Where a 6.5 mm power lead leaves the plastic hood on a servo motor, the opening must be sealed against hose water and oil. Measure from the hood's front face, inward positive. The wall is 2 mm thick, and its opening is an arch of 4.5 mm radius round the lead's axis, whose sides spread downward by 8° each and which is open below. A flat rubber gasket lies 6.3 mm under the axis and closes the bottom. Inside, the hood is 16 mm wide, its roof lies 5.5 mm above the axis, and a rib crosses it 3.5 mm behind the front face. The lead gets bent and tugged outside; a ring crimped on its jacket and caught behind the rib takes the pull. The hood comes down over lead and seal together, 20,000 times a year.

The seal has to fill an arch, grip a round jacket and stand on a flat gasket, so I mould it in nitrile rubber, which stands oil. Its neck follows the opening's shape at 4.8 mm radius, 0.3 mm more than the arch. As the hood comes down, the flared sides wedge the rubber inward onto the lead and down on the gasket. The bore can therefore be the jacket's own 6.5 mm, and the lead slips in easily beforehand.

A flange 1.2 mm thick lies behind the wall and keeps the grommet from being pulled out. It ends 3.4 mm in, just before the rib, and is under 13 mm wide, so it clears the hood's sides; its top, 5.4 mm above the axis, clears the roof by 0.1 mm. Outside, a round collar of 12.5 mm, 3.5 mm long, lies against the wall round the arch and supports the lead where it bends. The flange is thin enough to strip out of the mould.

The model, in build123d:

```python
"""Power grommet. z = 0 on the hood's front face, and z points inward; y is up. The hood wedges it onto the jacket and down on the gasket; the flange behind the wall keeps it in."""

import math
from build123d import *

BLOCK_WALL = 2
GASKET_FITTED = 1.2
LEAD_AXIS_H = 7.5
POWER_D = 6.5
GROMMET_HOLE, COLLAR_OUT_D, COLLAR_OUT_L = 9, 12.5, 3.5
GATE_FLARE, GROMMET_FLANGE_R, GROMMET_FLANGE_T = 8, 5.4, 1.2


def lean(height, degrees):
    return height * math.tan(math.radians(degrees))


def outline(corners, plane=Plane.XY):
    """A sketch through corners (x, y) or (x, y, radius)."""
    area = sum(a[0] * b[1] - b[0] * a[1] for a, b in zip(corners, [*corners[1:], corners[0]]))
    with BuildSketch(plane) as sketch:
        Polygon(*[c[:2] for c in (corners if area > 0 else corners[::-1])], align=None)
        for x, y, radius in (c for c in corners if len(c) > 2):
            fillet(sketch.vertices().sort_by_distance((x, y, 0))[0], radius)
    return sketch.sketch


def section(corners):
    """Half a section (radius, z), to be revolved about z."""
    return outline(corners, Plane.XZ)


def gateway(r, drop, flare, plane):
    """A sketch that arches over the lead at radius r, and whose sides flare down to drop below it."""
    apex = r / math.sin(math.radians(flare))
    return outline([(-lean(apex + drop, flare), -drop), (lean(apex + drop, flare), -drop), (0, apex, r)], plane)


GROMMET_NECK = GROMMET_HOLE + 0.6  # the hole squeezes the rubber onto the jacket

sole, behind = LEAD_AXIS_H - GASKET_FITTED, BLOCK_WALL + 0.2
with BuildPart() as grommet:
    revolve(section([(0, -COLLAR_OUT_L), (COLLAR_OUT_D / 2, -COLLAR_OUT_L, 1), (COLLAR_OUT_D / 2, 0), (0, 0)]), Axis.Z)
    extrude(gateway(GROMMET_NECK / 2, sole, GATE_FLARE, Plane.XY), amount=behind)
    extrude(gateway(GROMMET_FLANGE_R, sole, GATE_FLARE, Plane.XY.offset(behind)), amount=GROMMET_FLANGE_T)
    Hole(POWER_D / 2)

result = grommet.part
```
